This is the central body of a 155 g folding quadcopter, and everything else hangs on it. Millimetres: x sideways from the middle, y rearward, z up from the ground.

- Battery: 27.7 wide, z 14.8 to 27. It slides in from the rear until its front is at y -23. A latch tongue 12 wide hangs below it from y 26 back.
- Rear arms: fold axes at (±22.5, 34), undersides at z 15.7, bores 7.6. Each swings 113° forward from 29° behind square.
- A spring leaf, 19 x 9 x 0.25, holds each arm. It needs support at both ends against 16 N.
- Each rotor lifts 0.8 N, 72 from its fold axis.
- Decks rest on top: at z 25.7 behind y -8, at z 36.8 ahead of it. The rear one holds the upper bearings of the rear arms, and runs on forward inside the frame, at z 27.2, to y -28.
- Camera head: 24.6 wide, on 6 mm pivots at y -65, z 23.8, fitted from above.
- Battery plug: just ahead of the battery, fitted from above. Its waist is 10 wide, with its underside at z 18.7.
- Belly cover: hangs below on three 1.4 mm screws, at (0, -41) and (±11.2, 27).
- Car shell: a 1.7 mm screw rises to it through the frame at (±20.8, 44.2).
- Dry use; 100,000 a year.

So many seats in one piece, 100,000 times a year, call for injection moulding, and ABS is tough enough for these small loads. I shape the frame as an open trough, 104 mm long without the camera's cheeks, with a 1.1 mm floor and side walls that taper from 1.45 mm at the floor to 1.25 under the rear deck and 1.03 under the front one. The bay leaves the battery about 0.3 mm on each side, and a slot lets the latch tongue through.

Beside the bay, a ledge at each hinge carries a hollow 7.4 mm spigot for the arm's 7.6 mm bore. Its inboard part rises 7.8 mm, which keeps the arm upright until its upper bearing is on. Two slotted seats catch the ends of the leaf and leave its middle free to bend. Posts stop the arm at both ends of its swing.

The camera's cheeks end at the tilt axis, as open half-seats. The head then drops in from above, and the pivot seats need no side cores. Separate caps close them.

The model, in CadQuery:

```python
"""Frame."""

import math
import cadquery as cq

WALL = 1.1
DRAFT = 0.7
PLAY = 0.15
SMALL_PILOT = 1.1
BODY_PILOT, BODY_CLEAR, BODY_HEAD = 1.3, 1.9, 3.7  # for 1.7 mm tapping screws
SMALL_BOSS, BODY_BOSS = 3.2, 3.7
PEG = 1.5
PIVOT_X = 22.5
REAR_PIVOT_Y = 34
FRONT_Z, REAR_Z = 38.1, 15.7  # undersides; a folded rear rotor passes 1 mm under the nose
REAR_SWEEP = 29
SPLAY = 6  # of the folded arms
BARREL_R, BARREL_BORE = 5.5, 7.6
KNEE = (11, -2.5, 6)  # centre and radius of the root's outer corner
THROAT = (13, 13.5, -12)  # and of its inner blend
PLATE = 1.5
SPIGOT = BARREL_BORE - 0.2
HORN = 7.8
LEAF_LENGTH = 19
LEAF_X = 16.3
LEAF_LIFT = 0.8
WELL_LEVER, WELL_R = 5.9, 2.95  # along the arm's flank, from the fold axis; the rear stop is the well of a shell screw
FLOOR_Z, FLOOR_TOP, LEDGE_Z = 13.6, 14.7, REAR_Z - 0.2
FRAME_FRONT, FRAME_REAR, FRAME_WALL = -52, 52, 1.45
CHEST_X, WAIST_X = 19.4, 15.55
DECK_Z = REAR_Z + 10
NOSE_Z = FRONT_Z - 1.3
BAY_TOP = 27.2
BULKHEAD_Y = -23.3
NOSE_SCREWS = [(8.5, -49), (10.5, -32.5)]  # each at +x and -x
DECK_SCREW = (10.5, -25.6)
DECK_PEG = (16.5, 47.8)
BELLY_SCREWS = [(0, -41), (11.2, 27)]
BELLY_Z = 8.2
PACK_BOARD_AT = (0, -10.4, 18.2)
PACK_SPLIT = 20.6
PACK_KEY = (-10.3, -17.2)
LATCH_ROOT = 28
LATCH_WIDTH = 12
LATCH_T = 2
TILT_Y, TILT_Z = -65, 23.8
AXLE_D = 6
AXLE_END = 14.7
LUG = 1.2
CHEEK_R, CHEEK_IN, CHEEK_OUT, DISC_R, DISC_OUT, CHEEK_BEAM_Z = 8.5, 12.6, 19.3, 5.7, 21, 16.3
CHEEK_SCREW = (16, TILT_Y - 5.3)  # it stands upright, along the mould's pull
SHOULDER_PLAN = [(13, 15.7), (29, 24.8, 2.5), (29, 41, 2.5), (19.6, 50.2), (13, 50.2)]
ACROSS = "YZ"  # sketch in y and z, grow along x


def tan(degrees):
    return math.tan(math.radians(degrees))


def turned(point, degrees):
    c, s = math.cos(math.radians(degrees)), math.sin(math.radians(degrees))
    return point[0] * c - point[1] * s, point[0] * s + point[1] * c


def both(half):
    """A whole outline from its +x half."""
    return [*half, *((-p[0], *p[1:]) for p in half[::-1] if p[0])]


def pair(*solids):
    """Features of the +x side, and their mirror images."""
    return cq.Workplane().newObject([*solids, *(s.mirror("YZ") for s in solids)])


def corners(points):
    """For each corner of an outline: its point, the ways in and out, its mitre inward, and +1 if it is convex."""
    flat = [cq.Vector(p[0], p[1]) for p in points]
    hand = math.copysign(1, sum(a.cross(b).z for a, b in zip(flat, flat[1:] + flat[:1])))
    for k, here in enumerate(flat):
        a, b = (here - flat[k - 1]).normalized(), (flat[(k + 1) % len(flat)] - here).normalized()
        mitre = cq.Vector(-a.y - b.y, a.x + b.x) * (hand / (1 + a.dot(b)))
        yield here, a, b, mitre, math.copysign(1, a.cross(b).z * hand)


def inset(points, by):
    """The outline moved inward. A third number on a point is that corner's radius."""
    return [
        (*(here + mitre * by).toTuple()[:2], *(max(r - by * convex, 0.2) for r in p[2:]))
        for p, (here, _, _, mitre, convex) in zip(points, corners(points))
    ]


def joined(spans):
    """A closed wire through corners (one point) and arcs (three points), with lines between them."""
    edges = []
    for span, after in zip(spans, spans[1:] + spans[:1]):
        if len(span) == 3:
            edges.append(cq.Edge.makeThreePointArc(*span))
        edges.append(cq.Edge.makeLine(span[-1], after[0]))
    return cq.Wire.assembleEdges(edges)


def polygon(points, by=0.0):
    """A polygon with rounded corners."""
    points, spans = inset(points, by), []
    for p, (here, a, b, _, _) in zip(points, corners(points)):
        half = math.acos(max(-1, min(1, a.dot(b)))) / 2
        if p[2:]:
            leg = p[2] * math.tan(half)
            spans.append([here - a * leg, here + (b - a).normalized() * (p[2] / math.cos(half) - p[2]), here + b * leg])
        else:
            spans.append([here])
    return joined(spans)


def tangent(a, b):
    """The outward normal of the line that runs from circle a to circle b."""
    way = cq.Vector(b[0] - a[0], b[1] - a[1])
    lean, way = (a[2] - b[2]) / way.Length, way.normalized()
    return cq.Vector(way.y, -way.x) * math.sqrt(1 - lean * lean) + way * lean


def belt(circles, by=0.0):
    """An outline laid anticlockwise round circles (x, y, radius); a negative radius is a hollow."""
    spans = []
    for k, (x, y, r) in enumerate(circles):
        a, b = tangent(circles[k - 1], circles[k]), tangent(circles[k], circles[(k + 1) % len(circles)])
        sweep = math.degrees(math.atan2(a.cross(b).z, a.dot(b))) % math.copysign(360, r)
        middle = cq.Vector(*turned(a.toTuple(), sweep / 2))
        spans.append([cq.Vector(x, y) + n * (r - by) for n in (a, middle, b)])
    return joined(spans)


def placed(solid, at):
    return solid.moved(cq.Location(cq.Plane.named(at)))


def prism(points, z0, z1, draft=0.0, at="XY", form=polygon):
    """The outline at z0, extruded to z1 and narrowing on the way by the draft."""
    base = form(points).translate(cq.Vector(0, 0, z0))
    if draft:
        end = form(points, abs(z1 - z0) * tan(draft)).translate(cq.Vector(0, 0, z1))
        solid = cq.Solid.makeLoft([base, end], True)
    else:
        solid = cq.Solid.extrudeLinear(base, [], cq.Vector(0, 0, z1 - z0))
    return placed(solid, at)


def rectangle(x0, x1, y0, y1, r=None):
    return [(x, y, r) if r else (x, y) for x, y in ((x0, y0), (x1, y0), (x1, y1), (x0, y1))]


def block(x0, x1, y0, y1, z0, z1, draft=0.0, r=None):
    return prism(rectangle(x0, x1, y0, y1, r), z0, z1, draft)


def post(x, y, d, z0, z1, draft=0.0, at="XY"):
    """A round boss or hole of diameter d at z0, narrowing toward z1 by the draft."""
    height = abs(z1 - z0)
    seat = cq.Vector(x, y, z0), cq.Vector(0, 0, math.copysign(1, z1 - z0))
    if draft:
        solid = cq.Solid.makeCone(d / 2, d / 2 - height * tan(draft), height, *seat)
    else:
        solid = cq.Solid.makeCylinder(d / 2, height, *seat)
    return placed(solid, at)


def pilot(x, y, d, z0, z1):
    """A cored hole for a tapping screw, from its mouth at z0, with a lead-in."""
    return post(x, y, d, z0, z1, 0.55).fuse(post(x, y, d + 0.5, z0, z0 + math.copysign(0.35, z1 - z0), 45))


def peg(x, y, z0, z1):
    """A locating peg with a pointed lead-in."""
    tip = z1 - math.copysign(0.3, z1 - z0)
    return post(x, y, PEG, z0, tip).fuse(post(x, y, PEG, tip, z1, 40))


def arm_point(point, folded=False):
    """Where a point (u, v) of the left rear arm lies in plan."""
    x, y = turned(point, 90 - SPLAY if folded else -REAR_SWEEP)
    return PIVOT_X + x, REAR_PIVOT_Y - y


def fold_stop():
    """The post that the arm's throat meets when it is folded: x, y, radius."""
    x, y = turned((0, THROAT[2] + 2.2), -17)
    return (*arm_point((THROAT[0] + x, THROAT[1] + y), folded=True), 2.2)


def shell_rear_screw():
    """The well that the arm's outer flank meets when it is open."""
    n = tangent((0, 0, BARREL_R), KNEE)
    return arm_point((n * (BARREL_R + WELL_R) + cq.Vector(-n.y, n.x) * WELL_LEVER).toTuple())


def hinge_seat(y, z):
    """The spigot that the barrel turns on, and the two seats of the detent leaf; z is the ledge's top.
    Inboard, where the arm's leads never come, the spigot rises as a horn: it keeps the arm upright until its upper bearing is on, and shares a downward blow with that bearing."""
    neck = z + HORN - 0.4
    spigot = post(PIVOT_X, y, SPIGOT, z - 0.5, neck, 0.55).fuse(
        post(PIVOT_X, y, SPIGOT - 2 * (neck - z + 0.5) * tan(0.55), neck, z + HORN, 45)
    )
    spigot = spigot.cut(
        post(PIVOT_X, y, SPIGOT - 2.6, z, z + HORN + 1, -0.55),
        block(PIVOT_X - 1.3, PIVOT_X + 6, y - 6, y + 6, z + 2.4, z + HORN + 1, -1),
    )
    seats, end = [], LEAF_LENGTH / 2 + PLAY
    for way in (1, -1):
        seats.append(block(15, LEAF_X + 1.2, *sorted((y + way * (end - 1.4), y + way * (end + 1.2))), z - 0.5, z + 10.2, 0.55))
    return [spigot, *seats]


def leaf_room(y, z):
    """What is cut from the seats: the leaf stands on their steps and bears on them with its ends. The mouths have a lead-in."""
    end = LEAF_LENGTH / 2 + PLAY
    slots = [rectangle(LEAF_X + 0.03, LEAF_X + 1.3, *sorted((y + way * (end - 2), y + way * end))) for way in (1, -1)]
    return [prism(slot, z + LEAF_LIFT, z + 11, -0.55).fuse(prism(slot, z + 9.6, z + 10.4, -35)) for slot in slots]


def frame_outline():
    return both([(CHEST_X, FRAME_FRONT), (CHEST_X, -22, 6), (WAIST_X, -10, 6), (WAIST_X, FRAME_REAR)])


def cheek(depth=0.0):
    """The +x camera cheek below the tilt axis, with the beam that runs back to the frame."""
    far, rear = TILT_Z - 14, FRAME_FRONT + (2.2 if depth else 1)
    beam = rectangle(TILT_Y, rear, CHEEK_BEAM_Z + depth, TILT_Z)
    drum = post(TILT_Y, TILT_Z, 2 * (CHEEK_R - depth), 10, 23, at=ACROSS).fuse(prism(beam, 10, 23, at=ACROSS))
    drum = drum.intersect(block(CHEEK_IN + depth, CHEEK_OUT - depth, -80, rear, TILT_Z, far, DRAFT))
    disc = post(TILT_Y, TILT_Z, 2 * (DISC_R - depth), 16, 23, at=ACROSS)
    disc = disc.intersect(block(10, DISC_OUT - depth, -80, -40, TILT_Z, far, DRAFT))
    return drum.fuse(disc)


def axle_notch():
    return post(TILT_Y, TILT_Z, AXLE_D + PLAY, CHEEK_IN - 0.05, AXLE_END + 0.2, at=ACROSS)


def cheek_lap(depth):
    """What the cheek's beam leaves open in the frame's front wall."""
    return block(CHEEK_IN + WALL + depth, CHEEK_OUT - 1.9 - depth, FRAME_FRONT - 0.5, FRAME_FRONT + 2.5, TILT_Z - 3, NOSE_Z + 1, -DRAFT)


def belly_screws():
    return [BELLY_SCREWS[0], *both(BELLY_SCREWS[1:])]


well, post_at = shell_rear_screw(), fold_stop()
ledge = [(x, y, 5) if r else (x, y) for x, y, *r in inset(SHOULDER_PLAN, 0.5)]
frame = (
    cq.Workplane(obj=prism(frame_outline(), FLOOR_Z, LEDGE_Z))
    .union(prism(frame_outline(), LEDGE_Z, NOSE_Z, 0.55))
    .cut(prism([(-7.4, DECK_Z), (70, DECK_Z), (70, 40), (-8.2, 40)], -30, 30, at=ACROSS))
)

# Rear hinges: ledge, spigot, leaf seats, the stops, the pocket's front wall and the deck's peg
frame = (
    frame.union(pair(prism(ledge, FLOOR_Z, LEDGE_Z), *hinge_seat(REAR_PIVOT_Y, LEDGE_Z)))
    .union(pair(
        post(*well, 2 * WELL_R, LEDGE_Z, DECK_Z, 0.55),
        block(15, well[0] - 2, well[1] - 0.45, well[1] + 0.75, LEDGE_Z, DECK_Z, 0.55),
        post(*post_at[:2], 2 * post_at[2], LEDGE_Z, DECK_Z, 0.55),
        prism([(14.9, 18.3, 0.65), (20.3, 21.4, 0.65)], LEDGE_Z, DECK_Z, 0.55, form=belt),
    ))
    .union(pair(post(*DECK_PEG, 2.8, LEDGE_Z, DECK_Z, 0.55), peg(*DECK_PEG, DECK_Z, DECK_Z + PLATE)))
    .cut(pair(*leaf_room(REAR_PIVOT_Y, LEDGE_Z)))
)

# Battery bay and front chamber
room = [(x, FRAME_REAR + 5 if y > 0 else y, *r) for x, y, *r in inset(frame_outline(), FRAME_WALL)]
plug_pocket = [
    (6.35, BULKHEAD_Y - 0.5), (7.5, BULKHEAD_Y - 0.5), (7.5, BULKHEAD_Y - 5.2),
    (4.4, BULKHEAD_Y - 5.2), (4.4, BULKHEAD_Y - 4.05), (6.35, BULKHEAD_Y - 4.05),
]
frame = (
    frame.cut(prism(room, FLOOR_TOP, NOSE_Z + 1, -0.55))
    .union(block(-CHEST_X + 0.8, CHEST_X - 0.8, BULKHEAD_Y - 1.3, BULKHEAD_Y, FLOOR_TOP - 0.3, BAY_TOP, 0.55))
    .cut(block(-5.1, 5.1, BULKHEAD_Y - 2, BULKHEAD_Y + 1, PACK_BOARD_AT[2] + 0.5, BAY_TOP + 1, -DRAFT))
    .union(pair(prism(plug_pocket, FLOOR_TOP - 0.3, PACK_SPLIT + 1.5, 0.55)))  # pocket of the battery plug
)
# A rib fits the pack's notched corner: it would stop an upside-down pack 1 mm short of the battery plug's contact blades
frame = frame.union(block(PACK_KEY[0] - 2, PACK_KEY[0] - 0.6, BULKHEAD_Y - 0.5, PACK_KEY[1] - 0.4, FLOOR_TOP - 0.3, PACK_SPLIT + 2, 0.55))
for (x, y), top, depth in [*((p, NOSE_Z, 6) for p in NOSE_SCREWS), (DECK_SCREW, BAY_TOP, 5.5)]:
    frame = frame.union(pair(post(x, y, BODY_BOSS - 0.2, top, FLOOR_TOP - 0.3, -0.55)))
    frame = frame.cut(pair(pilot(x, y, BODY_PILOT, top, top - depth)))
frame = frame.cut(pair(pilot(*post_at[:2], SMALL_PILOT, DECK_Z, REAR_Z))).cut(pair(
    post(*well, BODY_HEAD, FLOOR_Z, DECK_Z - 1.3, 0.55),
    post(*well, BODY_CLEAR, DECK_Z - 2, DECK_Z),
    prism([(18.2, 27), (23, 24.2), (26.4, 26.4), (26.4, 40.2), (18.2, 40.2)], FLOOR_Z, LEDGE_Z - 1.2, 2),
))

# Lower halves of the camera cheeks
cheek_room = cheek(WALL).cut(
    block(CHEEK_OUT - 1.9, 25, FRAME_FRONT - 1, -40, 10, 40),
    post(*CHEEK_SCREW, SMALL_BOSS + 0.4, 10, TILT_Z, 0.55),
)
frame = (
    frame.union(pair(cheek()))
    .cut(pair(cheek_room, axle_notch(), cheek_lap(0)))
    .cut(pair(pilot(*CHEEK_SCREW, SMALL_PILOT, TILT_Z, TILT_Z - 5.4)))
)
# The left boss is lower by the lug of the tilt axle
frame = frame.cut(post(*CHEEK_SCREW, SMALL_BOSS + 0.5, TILT_Z - LUG, TILT_Z + 1)).cut(
    pilot(*CHEEK_SCREW, SMALL_PILOT, TILT_Z - LUG, TILT_Z - 2)
)

# The battery's latch runs in a slot in the floor
frame = frame.cut(
    block(-LATCH_WIDTH / 2 - 0.5, LATCH_WIDTH / 2 + 0.5, LATCH_ROOT - LATCH_T - 0.5, FRAME_REAR + 3, FLOOR_Z - 1, FLOOR_TOP + 1, r=0.6)
)

# Bosses for the belly cover, and the hole for the camera's cable
for x, y in belly_screws():
    frame = frame.union(post(x, y, BODY_BOSS, FLOOR_Z + 0.3, BELLY_Z + 2.5, 1))
    frame = frame.cut(pilot(x, y, SMALL_PILOT, BELLY_Z + 2.5, FLOOR_TOP + 0.1))
frame = frame.cut(block(-7, 7, -38.2, -30.2, FLOOR_Z - 1, FLOOR_TOP + 1, r=1.5))

result = frame
```
